- Keeps a drone motor's rotor from flying off: it hangs on the shaft's lower end and pulls up on the lower bearing.
- Datum: the bearing's lower face, in mm.
- Bearing: 15 bore; the inner ring is 17.9 across, and beyond it come a rubber seal and the fixed outer ring.
- The shaft ends inside that bore, 0.8 above the datum. It has three M3 threads on a 9 circle, 5 deep.
- Screws: M3 × 8, heads 5.7 across and 1.65 high, each clamping with 1 kN.
- A fixed cap lies 5.9 below the datum, and its hooks stand outside radius 10.
- Lift is 160 N in flight; the proof pull is 540 N.
- The joint must be tight on the shaft, whatever the bearing does.
- Mist can get in. 1,500 a year.

The screws must clamp metal on metal, so a pilot 0.8 mm high reaches up the bearing's bore to the end of the shaft. It is 14.9 mm across and passes the 15 mm bore freely. The screws then hold 3 kN against a 540 N pull, and the bearing is not squeezed.

Round the pilot, a flat face bears on the inner ring. The disc is 17.6 mm across, inside the ring's 17.9 mm, so it cannot rub the seal. It is 3 mm thick, which leaves the M3 × 8 screws 4.2 mm of thread in the shaft and keeps their heads 1.25 mm off the cap. The three holes are 3.4 mm.

I turn it from stainless 303, which cuts cleanly and needs no coating in the damp. Pilot and thrust face come from one chucking, so that the face is square to the shaft.

The model, in build123d:

```python
"""Retainer, pilot up. z = 0 is the face that the screw heads bear on, 3 mm below the bearing's lower face."""

from build123d import *

BREAK = 0.2  # broken edges
LEAD_IN = 0.3  # chamfer of the pilot's end
RETAINER_D, RETAINER_T, PILOT_D, PILOT_L, RETAINER_HOLE = 17.6, 3, 14.9, 0.8, 3.4
SCREWS = 3
SCREW_CIRCLE = 9


def half_section(*corners):
    """A turned outline through (diameter, height) corners, ready to revolve."""
    with BuildSketch(Plane.XZ) as section:
        with BuildLine():
            Polyline([(d / 2, z) for d, z in corners], close=True)
        make_face()
    return section.sketch.faces()


top = RETAINER_T + PILOT_L
with BuildPart() as retainer:
    revolve(half_section((0, 0), (RETAINER_D - 2 * BREAK, 0), (RETAINER_D, BREAK), (RETAINER_D, RETAINER_T), (PILOT_D, RETAINER_T),
                         (PILOT_D, top - LEAD_IN), (PILOT_D - 2 * LEAD_IN, top), (0, top)), Axis.Z)
    with PolarLocations(SCREW_CIRCLE / 2, SCREWS):
        Hole(RETAINER_HOLE / 2)

result = retainer.part
```
